- Purpose: hold a flight battery on a small quadcopter's deck, so that it slides out to the rear by hand.
- Datum: centre of the deck's face, z away from it, tail at +y. The deck is 26 × 48 × 1.4 mm.
- Battery: 18 mm wide, 6.4 to 7 mm thick, from y = −26.5 to 33.5. A 7 mm one lies with its near face at z = 2.3. A wider cap starts at y = 25.5.
- A foam block, 15 × 7.6 × 4 mm and centred at y = 0.55, lies in a bed 0.4 mm deep in the deck's face and presses the battery away from the deck.
- The deck has two through slots, 2.3 × 8.9 mm, at x = ±9.25, y = 0.
- Tape 0.2 mm thick is wound round the deck from y = −21.5 to −4.5 and from 4.5 to 21.5, over whatever lies there.
- Hard landing: 6 N toward the deck, on the loop or on the battery's cap.
- 40 a year.

The tapes leave 9 mm between them, so the ring is 8.6 mm long. Its opening is 18.5 × 7.4 mm. The roof's inner face lies at z = 9.3, exactly where the foam holds a 7 mm battery; a thinner one is pressed up to it too.

It is an ABS filament print, stood on its front edge so that the beads run round the ring and not across its walls. The roof is 2 mm thick: 6 N in the middle of a free 18.5 mm span gives 27.8 N mm / 5.7 mm³, about 5 MPa. The side walls are 1.6 mm.

A landing on the cap would lever the battery's tail down. The floor therefore runs on to the deck's end as a saddle, 18 mm wide and 1.9 mm thick. With tape over it, it lies 0.2 mm from a 7 mm battery. Its last 2.5 mm slope at 20 degrees to lead the battery in, and the ring's rear mouth is chamfered.

Two keys locate the loop for gluing. A window shuts the foam in on four sides.

The part in CadQuery (millimetres):

```python
"""Battery loop."""

import math
import cadquery as cq

FIT = 0.3  # play of a print against its neighbour
DECK_L = 48
DECK_T = 1.4
LOOP_L, LOOP_WALL, LOOP_ROOF, LOOP_R, LOOP_LEAD_IN = 8.6, 1.6, 2, 0.6, 0.4
LOOP_OPENING_W, LOOP_OPENING_H = 18.5, 7.4
SADDLE_W, SADDLE_T, SADDLE_RAMP = 18, 1.9, 20  # the loop's floor runs on to the deck's tail and carries the cell in a landing
KEY_W = 2
GRIP_W, GRIP_L, GRIP_T = 15, 7.6, 4  # soft urethane foam, squeezed 1.3 by the cell and 0.7 by one 6.4 thick
GRIP_Y = 0.55
TAPE_W = 17
TAPE_Y = 13

high = SADDLE_T + LOOP_OPENING_H + LOOP_ROOF
tail, crest = DECK_L / 2, TAPE_Y + TAPE_W / 2

opening = (
    cq.Workplane("XY", origin=(0, 0, SADDLE_T))
    .box(LOOP_OPENING_W, LOOP_L, LOOP_OPENING_H, centered=(True, True, False))
    .edges("|Y")
    .fillet(LOOP_R)
)
keys = (
    cq.Workplane("XY")
    .rarray(LOOP_OPENING_W, 1, 2, 1)
    .rect(KEY_W, LOOP_L)
    .extrude(-(DECK_T - FIT))
)
loop = (
    cq.Workplane("XY")
    .box(LOOP_OPENING_W + 2 * LOOP_WALL, LOOP_L, high, centered=(True, True, False))
    .edges("|Y and >Z")
    .fillet(LOOP_R)
    .cut(opening)
    .faces(">Y")
    .edges(
        cq.selectors.BoxSelector(
            (-LOOP_OPENING_W / 2 - 0.1, LOOP_L / 2 - 0.1, SADDLE_T - 0.1),
            (LOOP_OPENING_W / 2 + 0.1, LOOP_L / 2 + 0.1, SADDLE_T + LOOP_OPENING_H + 0.1),
        )
    )
    .chamfer(LOOP_LEAD_IN)
    .union(keys)
)

# saddle, with the ramp that leads the cell in
saddle = (
    cq.Workplane("YZ")
    .polyline([
        (0, 0),
        (tail, 0),
        (tail, SADDLE_T - (tail - crest) * math.tan(math.radians(SADDLE_RAMP))),
        (crest, SADDLE_T),
        (0, SADDLE_T),
    ])
    .close()
    .extrude(SADDLE_W / 2, both=True)
)

# shuts the foam in on four sides
grip = cq.Workplane("XY", origin=(0, GRIP_Y, 0)).box(
    GRIP_W + FIT, GRIP_L + FIT, GRIP_T, centered=(True, True, False)
)

result = loop.union(saddle).cut(grip)
```
